Under the front of a robot vacuum, this piece ties the moving bumper to the chassis and guides it. Heights are from the ground and radii from the robot's axis: the chassis floor lies between 21 and 24 mm, with six slots at radius 156, 23°, 54° and 83° to each side of the nose; the front pair is 6.6 mm wide and 10 mm long, and the bumper must slide back 4 mm. Above each slot the bumper's frame has a boss ending at 24.3 mm, piloted for a 2.9 mm screw; drop sensors look down out to radius 157.5 at 12° and 36.5°, the bumper's wall begins at radius 167, and a 20 mm door threshold must ride in underneath. Yearly need: 200,000.

One ABS moulding can be both the guide and the lower keeper. It is an arc 2 mm thick between radii 159 and 164, which at rest leaves the sensors' view free, with six tabs reaching in to the slots.

Each tab carries a 6 mm peg, 3.6 mm tall. Screwed tight against the frame's boss, the pegs leave 0.3 mm above and below the 3 mm chassis floor, so the bumper slides without being clamped. The screws pass through the pegs and their heads sink into the underside, where nothing may catch. The 90° cone of a 2.9 mm screw's head runs out to 6.3 mm, so in a countersink 5.6 mm across a head could stand (6.3 - 5.6) / 2 = 0.35 mm proud. The countersinks are therefore 6.5 mm across and 1.65 mm deep in the 2 mm tab, and the head lies 0.1 mm below the surface.

That underside lies at 18.7 mm, lower than the threshold. Its outer edge is therefore cut to a 21° ramp that starts just above 20 mm: the threshold slides along it and lifts the nose instead of butting against a face. A small round tab at the nose gives the sprue a place to stand.

The part in FreeCAD (millimetres):

```python
"""Bumper strip."""

import math
import FreeCAD as App
import Part
from FreeCAD import Vector

WALL = 2
PLATE = 3
DRAFT = 0.6
CLEAR_D = 3.2
SINK_D = 6.5  # the cone of the screw's head runs out to 6.3
SKIN_Z = 20
RIM_Z = 82
BUMPER_END = -3
PAN_Z = 21
FLOOR = PAN_Z + PLATE
EAR_R = 156
EAR_BEARINGS = (23, -23, 54, -54, 83, -83)
PEG_D = 6
FRAME_Z = FLOOR + 0.3
STRIP_Z = PAN_Z - 0.3 - WALL
STRIP_R0 = 159
STRIP_R1 = 164
STRIP_RAMP = [(STRIP_R0 + 1, STRIP_Z), (STRIP_R1 + 0.2, SKIN_Z + 0.3)]  # a step passes under it


def bearing(radius, angle, centre=(0, 0)):
    return centre[0] + radius * math.sin(math.radians(angle)), centre[1] - radius * math.cos(math.radians(angle))


def turned(point, angle, centre=(0, 0)):
    c, s = math.cos(math.radians(angle)), math.sin(math.radians(angle))
    return centre[0] + point[0] * c - point[1] * s, centre[1] + point[0] * s + point[1] * c


BUMPER_EARS = [bearing(EAR_R, a) for a in EAR_BEARINGS]


def lobes(*links):
    """Pairs of circles (x, y, radius), each pair joined by its tangents."""
    faces = []
    for a, b in links:
        heading = math.degrees(math.atan2(b[1] - a[1], b[0] - a[0]))
        spread = math.degrees(math.acos((a[2] - b[2]) / math.hypot(b[0] - a[0], b[1] - a[1])))
        a0, a1, b1, b0 = (Vector(*turned((c[2], 0), heading + k * spread, c), 0) for c, k in ((a, 1), (a, -1), (b, -1), (b, 1)))
        edges = [
            Part.Arc(a0, Vector(*turned((-a[2], 0), heading, a), 0), a1).toShape(),
            Part.LineSegment(a1, b1).toShape(),
            Part.Arc(b1, Vector(*turned((b[2], 0), heading, b), 0), b0).toShape(),
            Part.LineSegment(b0, a0).toShape(),
        ]
        faces.append(Part.Face(Part.Wire(edges)))
    return faces


def spun(*section):
    """A section in radius and height, revolved about z; the seam lies at the rear."""
    points = [Vector(0, r, z) for r, z in section]
    face = Part.Face(Part.makePolygon(points + points[:1]))
    return face.revolve(Vector(0, 0, 0), Vector(0, 0, 1), 360)


def ahead_of(y):
    """All that lies ahead of a drafted end face."""
    z0, z1 = SKIN_Z - 5, RIM_Z + 5
    lean = (z1 - z0) * math.tan(math.radians(DRAFT))
    points = [Vector(-200, *p) for p in ((-200, z0), (y, z0), (y - lean, z1), (-200, z1))]
    return Part.Face(Part.makePolygon(points + points[:1])).extrude(Vector(400, 0, 0))


def ears(inner, outer, width, bearings=EAR_BEARINGS):
    """The tabs that reach in from the bumper's rings to its screws."""
    return lobes(*[((*bearing(inner, a), width / 2), (*bearing(outer, a), width / 2 + 0.5)) for a in bearings])


top = STRIP_Z + WALL
base = Vector(0, 0, STRIP_Z)
strip = Part.makeCylinder(STRIP_R1, WALL, base).cut(Part.makeCylinder(STRIP_R0, WALL, base))

tabs = [face.extrude(Vector(0, 0, WALL)).translated(base) for face in ears(EAR_R, STRIP_R1 - 5.5, 9)]
nub = Vector(0, 0.5 - STRIP_R0, STRIP_Z)
tabs.append(Part.makeCylinder(2.5, WALL, nub).rotated(nub, Vector(0, 0, 1), -90))  # its seam lies inside the ring
strip = strip.fuse(tabs)

strip = strip.cut(spun(*STRIP_RAMP, (STRIP_RAMP[1][0], STRIP_Z)))
strip = strip.common(ahead_of(BUMPER_END - 6))

# pegs that run in the chassis's slots
taper = (FRAME_Z - top) * math.tan(math.radians(1))
pegs = [Part.makeCone(PEG_D / 2, PEG_D / 2 - taper, FRAME_Z - top, Vector(x, y, top)) for x, y in BUMPER_EARS]
strip = strip.fuse(pegs)

# countersunk from below, drafted through the peg
bore_r = (CLEAR_D + 0.2) / 2
hole = spun(
    (0, STRIP_Z),
    (SINK_D / 2, STRIP_Z),
    (CLEAR_D / 2, STRIP_Z + (SINK_D - CLEAR_D) / 2),
    (CLEAR_D / 2, top),
    (bore_r - taper, top),
    (bore_r, FRAME_Z),
    (0, FRAME_Z),
)
strip = strip.cut([hole.translated(Vector(x, y, 0)) for x, y in BUMPER_EARS])

result = strip.removeSplitter()
Part.show(result)
```
